Design the tray of a flat red light that hangs face down in clean-room air; 200 a year. Datum: centre of the back, z toward the open face.

- Outline 210 mm square; opening 122 mm square, corners chamfered 18 mm.
- Bracket: three M3 screws at x, y = ±101.5, none at (+, −), entering 4 mm.
- Inside lie a 0.2 mm film and an 8 mm acrylic plate, 198 mm square with 8 mm corner radii, flush with the rim. Allow for 30 K of warming.
- Four circuit boards, 184 x 6.6 x 1 mm, stand on edge round the plate on 0.2 mm tape. Their LEDs, 0.9 mm tall, need a 0.4 mm gap to the plate and must never touch it. They give off 8 W, and 11 W at worst.
- A 4.8 mm cable leaves through the +x side at y = −101, z = 4.5. A hexagonal ring on it, 5.8 mm across flats and 5 mm long, takes a 30 N pull and must not turn.
- A front sheet is taped to the rim.

The tray has to spread heat, hold threads and locate everything, so it is milled from aluminium 6061-T6 plate and black anodised.

The floor is 1.2 mm, which puts the rim at 1.2 + 0.2 + 8 = 9.4 mm. A 203 mm pocket leaves 3.5 mm walls for the boards and the front sheet's tape, and sets the LEDs 0.4 mm from the plate. Below it, a 198.5 mm seat leaves a ledge at z = 2.6. The boards stand on it, with their tops at 9.2 mm, and its edge stops the plate short of the LEDs. The plate outgrows the seat by 0.28 mm over 30 K and has 0.5 mm.

The pocket's 8 mm corner radii leave solid metal for blind threads 5 mm deep.

The ring lies in a 6 mm cradle, open at the top, against a flat shoulder 2 mm inside the outer face. Two 2 mm reliefs clear the cutter's radius from the shoulder's corners. The cable passes a 5 mm hole.

CAD program (CadQuery, mm):

```python
"""Housing."""

import cadquery as cq

SIDE = 210
CORNER_R = 0.5  # deburred corners
OPENING, OPENING_CHAMFER = 122, 18  # the camera's window, through every layer
OPENING_R = 3.5  # its corners take an end mill
FLOOR_T = 1.2
REFLECTOR_T = 0.2
GUIDE_T = 8
HOUSING_H = FLOOR_T + REFLECTOR_T + GUIDE_T  # flush with the guide
GUIDE, GUIDE_R = 198, 8  # it lies under all the lit field; the wires pass its round corners
POCKET, POCKET_R = GUIDE + 5, 8  # sets the LEDs 0.4 from the guide
LEDGE_Z = FLOOR_T + 1.4  # the boards stand on this ledge, and its edge keeps the guide off the LEDs
SEAT = GUIDE + 0.5  # room for the size tolerance of the laser-cut acrylic plate and for 30 K of growth
EDGE_BREAK = 0.3  # round the back, the seat and the lead's hole
MOUNT_PCD, MOUNT_D, MOUNT_DEPTH = 287, 3, 5  # M3 x 0.5 (ISO 261) for the host's bracket
MOUNT_DRILL, MOUNT_DRILL_DEPTH = 2.5, 6.5
MOUNTS = cq.Workplane("XY").polarArray(MOUNT_PCD / 2, 45, 180, 3)  # three corners; the lead has the fourth
LEAD_HOLE = 5
LEAD_Y = -101
LEAD_Z = 4.5
CRADLE_W, CRADLE_FROM, SHOULDER_X = 6, 95, 103  # its flanks keep the ring from turning, its flat end takes the pull
RELIEF_D = 2  # at both sides of the shoulder
BAY_X, BAY_Y, BAY_D = 96, -98.5, 8  # lets the ring into the cradle
RING_L = 5
RING_X = SHOULDER_X - RING_L / 2


def rounded_square(side, radius, z=0):
    return (
        cq.Workplane("XY", origin=(0, 0, z))
        .rect(side, side)
        .extrude(HOUSING_H)
        .edges("|Z")
        .fillet(radius)
    )


window = (
    cq.Workplane("XY")
    .rect(OPENING, OPENING)
    .extrude(HOUSING_H)
    .edges("|Z")
    .chamfer(OPENING_CHAMFER)
    .edges("|Z")
    .fillet(OPENING_R)
)

housing = (
    rounded_square(SIDE, CORNER_R)
    .cut(window)
    .faces("<Z")
    .edges()
    .chamfer(EDGE_BREAK)
    .cut(rounded_square(POCKET, POCKET_R, LEDGE_Z))
    .cut(rounded_square(SEAT, GUIDE_R, FLOOR_T))
)

# the ledge's inner edge
reach = (SEAT + POCKET) / 4
housing = housing.edges(
    cq.selectors.BoxSelector(
        (-reach, -reach, LEDGE_Z - 0.1), (reach, reach, LEDGE_Z + 0.1), boundingbox=True
    )
).chamfer(EDGE_BREAK)

bay = (
    cq.Workplane("XY", origin=(0, 0, FLOOR_T))
    .moveTo(BAY_X, BAY_Y)
    .circle(BAY_D / 2)
    .extrude(HOUSING_H)
)
low, high = LEAD_Y - CRADLE_W / 2, LEAD_Y + CRADLE_W / 2
cradle = (
    cq.Workplane("XY", origin=(0, 0, FLOOR_T))
    .moveTo(CRADLE_FROM, low)
    .lineTo(SHOULDER_X, low)
    .threePointArc((SHOULDER_X + RELIEF_D / 2, low + RELIEF_D / 2), (SHOULDER_X, low + RELIEF_D))
    .lineTo(SHOULDER_X, high - RELIEF_D)
    .threePointArc((SHOULDER_X + RELIEF_D / 2, high - RELIEF_D / 2), (SHOULDER_X, high))
    .lineTo(CRADLE_FROM, high)
    .threePointArc((CRADLE_FROM - CRADLE_W / 2, LEAD_Y), (CRADLE_FROM, low))
    .close()
    .extrude(HOUSING_H)
)
housing = housing.cut(bay).cut(cradle)

housing = (
    housing.copyWorkplane(cq.Workplane("YZ", origin=(SIDE / 2, 0, 0)))
    .pushPoints([(LEAD_Y, LEAD_Z)])
    .cskHole(LEAD_HOLE, LEAD_HOLE + 2 * EDGE_BREAK, 90, depth=SIDE / 2 - RING_X)
)

for d, depth in (MOUNT_DRILL, MOUNT_DRILL_DEPTH), (MOUNT_D, MOUNT_DEPTH):
    housing = housing.cut(MOUNTS.circle(d / 2).extrude(depth))

result = housing
```
